- Closes the cell compartment under the display unit of an exercise cycle. Datum: centre of the opening, on the unit's flat underside.
- The opening is 26.6 x 55 mm. Screw bosses for 2.9 mm tapping screws lie 35 mm either side of the centre, along its length.
- Two AAA cells lie lengthwise, 5.8 mm either side of the centre line. Their lower sides are 7.2 mm above the underside, in channels 10.6 mm wide that open downward 6.3 mm above it.
- The cells must not drop out of their contacts when the cycle is knocked.
- The unit stands on a 3 mm steel shelf with a cut-out round the door: 84 mm long, closed 18 mm to one side of the centre line and open on the other side.
- Opened perhaps once a year, with a screwdriver.
- 20,000 a year.

The door is a small flat lid that also has to hold the cells up, so one ABS moulding does both jobs.

The plate is 32.6 x 80 mm and 2 mm thick. It overlaps the opening by 3 mm along each side, covers both screw bosses, and fits inside the shelf's cut-out with 1.7 mm to spare at the closed side and 2 mm at each end, so it comes off without removing the unit. Its edges have 2 degrees of draft.

Four ribs stand on the inner face, two under each cell, 24 mm apart. They are 6.6 mm high and stop 0.6 mm short of the cells: a knocked cell can drop only that far, and the door still closes without pressing on it. The ribs reach 0.3 mm into the channels, so they are 7 mm wide to clear the 10.6 mm mouths. At 1.4 mm thick they are thinner than the plate, which limits sink marks outside.

Two 3.2 mm holes pass the screws.

The model, in FreeCAD:

```python
"""Battery door."""

import math

import FreeCAD as App
import Part
from FreeCAD import Vector

CASE_WALL = 2
SCREW_CLEAR = 3.2
HOLDER = (24.6, 53, 12.7)
DOOR_SCREWS = 70
CELL_PITCH = 11.6


def rounded_rect(x, y, radius, z):
    """A centred rectangle with round corners, as a wire at height z."""
    u, v = x / 2 - radius, y / 2 - radius
    centres = [(u, v), (-u, v), (-u, -v), (u, -v)]
    arcs = [
        Part.makeCircle(radius, Vector(cx, cy, z), Vector(0, 0, 1), 90 * i, 90 * i + 90)
        for i, (cx, cy) in enumerate(centres)
    ]
    edges = []
    for i, arc in enumerate(arcs):
        following = arcs[(i + 1) % 4]
        edges.append(arc)
        edges.append(
            Part.makeLine(
                arc.valueAt(arc.LastParameter),
                following.valueAt(following.FirstParameter),
            )
        )
    return Part.Wire(edges)


def block(x, y, radius, start, end, draft):
    """A block with round corners that narrows from start to end."""
    inset = abs(end - start) * math.tan(math.radians(draft))
    return Part.makeLoft(
        [
            rounded_rect(x, y, radius, start),
            rounded_rect(x - 2 * inset, y - 2 * inset, radius - inset, end),
        ],
        True,  # solid
        True,  # ruled
    )


rib = block(7, 1.4, 0.4, 0, 6.6, 1)
door = block(HOLDER[0] + 8, DOOR_SCREWS + 10, 4, 0, -CASE_WALL, 2)

# ribs keep the cells in their holder
ribs = [
    rib.translated(Vector(x, y, 0))
    for x in (-CELL_PITCH / 2, CELL_PITCH / 2)
    for y in (-12, 12)
]
holes = [
    Part.makeCylinder(SCREW_CLEAR / 2, CASE_WALL, Vector(0, y, -CASE_WALL))
    for y in (-DOOR_SCREWS / 2, DOOR_SCREWS / 2)
]

result = door.multiFuse(ribs).cut(holes)
Part.show(result)
```
